A force transducer has its strain gauges in a round room that is open at one end. This lid shuts it for good and carries the small circuit board. Datum: the end face of the transducer's spigot.

The room is 37 mm across. The spigot is 39.96 mm outside and sits in a ram's 40 mm bore, so the lid must fit in that bore too. Above the datum, inside the room, a screw head 16 mm across begins at 9 mm. Below the datum 16 mm are free.

The board is 21 x 10 x 1 mm with wires on its upper face. It is bonded to the lid before the lid goes in. The lid carries no load but moves with the ram at up to 300 mm/s. Greasy air from the ball screw must stay out. 300 a year.

The lid only has to seal and to hold a light board, so a solid disc turned from 6061-T6 bar is enough, and a lathe makes it in one chucking.

Its rim is 39 across and 1 mm thick. It rests on the spigot's end face, gives the adhesive a flat land and stays 0.5 mm clear of the ram's bore all round. Above it a plug 36.94 across reaches 2 mm into the room. It centres the lid with 0.03 mm a side and lengthens the way that grease would have to creep.

The plug's flat top takes the board with room to spare. Board included, the stack reaches 3 mm into the room, which leaves 6 mm to the screw head for the wires. A 0.3 mm chamfer on the plug helps it in. There are no holes, so nothing else needs sealing.

The part in OpenSCAD (millimetres):

```openscad
// Transducer lid, plug upward. The rim's underside is at z = 0, so the spigot's end face, the datum, is at z = 1.

$fn = 96;

RUN = 0.06;  // off a sliding diameter or width
TIP_ROOM_D = 37;
LID_D = 39;
LID_T = 3;
LID_RIM = 1;
LID_CHAMFER = 0.3;

module lid() {
    plug_r = (TIP_ROOM_D - RUN) / 2;
    rotate_extrude()
        polygon([
            [0, 0],
            [LID_D / 2, 0],
            [LID_D / 2, LID_RIM],
            [plug_r, LID_RIM],
            [plug_r, LID_T - LID_CHAMFER],
            [plug_r - LID_CHAMFER, LID_T],
            [0, LID_T]
        ]);
}

lid();
```
